Three slot sensors beside a linear axis must see where its carriage is. Along the channel they sit at 46, 350 and 450 mm; the carriage's middle travels from 105 to 455 mm, and the outer two must trip 1 mm past each end. The part screws to the carriage's side face, 43 mm from the centre line, by two M3 threads 10 mm behind the carriage's middle, 37 and 45 mm above the channel's seat. The sensor slots span 42 to 45 mm from the centre line and are open from 17 mm up to the sensors' tops at 25 mm. Nothing may rise above 50 mm. Twelve a year are needed, for speeds of 500 mm/s.

One blade serves both limits, so its length follows from the sensors. They are 404 mm apart and the carriage moves 352 mm between trips, which leaves a blade of 52 mm. From the screw line it reaches 48 mm back and 4 mm forward.

The sheet is 1 mm DC01. Flat on the carriage's side it runs in the middle of the 3 mm slot, with 1 mm free on each side, so no bend is needed.

A 9 mm wide neck carries the two screws and ends at 49.5 mm, 0.5 mm under the carriage's top. Level with that top it would have nothing for play: in its 3.4 mm holes the part can sit 0.2 mm high on the M3 screws, and the paint adds to that, so it could rise above the 50 mm limit. The 0.5 mm takes up the play and leaves 0.3 mm for the paint. The blade's lower edge is at 20 mm: 5 mm into the slots and 3 mm above their floor. The neck and the 5 mm bar that joins it to the blade stay 1 mm above the sensors.

It is laser cut, tumbled so that no burr catches a sensor, and painted.

The model, in OpenSCAD:

```openscad
/*
Y flag.

The origin is the upper screw's axis on the carriage's side face, 45 above the channel's seat and 10 behind the carriage's middle.
x runs forward along the channel, y away from the carriage and z up.
*/

$fn = 96;

clear = 3.4;  // M3
overrun = 1;  // from the end of an axis's range to where its limit sensor trips; X and Y then have 7 to stop in, and need 4

// KK60
carriage_top = 50;
sensor_z = 12;
flag_zs = [37, 45];
flag_l = 30;

flag_x = -10;
flag_w = 9;
flag_t = 1;
flag_gap = 0.5;  // from the neck's top up to the carriage's, for the play of the screws and the paint
sensor_h = 13;
sensor_xs = [46, 350, 450];  // along the channel; the outer two are the limits
y_channel_y = -138;
bridge_y = 205;
y_range = [-238, 112];

at = bridge_y - y_channel_y;  // the carriage's middle, from the channel's motor end, with the axis at 0
x0 = sensor_xs[0] - at - y_range[0] + overrun - flag_x;
x1 = sensor_xs[2] - at - y_range[1] - overrun - flag_x;
top = carriage_top - flag_zs[1];
neck = sensor_z + sensor_h + 1 - flag_zs[1];

module span(u0, u1, v0, v1) {
    translate([u0, v0])
        square([u1 - u0, v1 - v0]);
}

module rounded(r) {
    offset(r = r)
        offset(delta = -r)
            children();
}

translate([0, flag_t, 0])
    rotate([90, 0, 0])
        linear_extrude(height = flag_t)
            difference() {
                union() {
                    rounded(1)
                        span(-flag_w / 2, flag_w / 2, neck + 1, top - flag_gap);
                    span(min(x0, -flag_w / 2), max(x1, flag_w / 2), neck, neck + 5);
                    rounded(1)
                        span(x0, x1, top - flag_l, neck + 2);
                }
                for (z = flag_zs)
                    translate([0, z - flag_zs[1]])
                        circle(d = clear);
            }
```
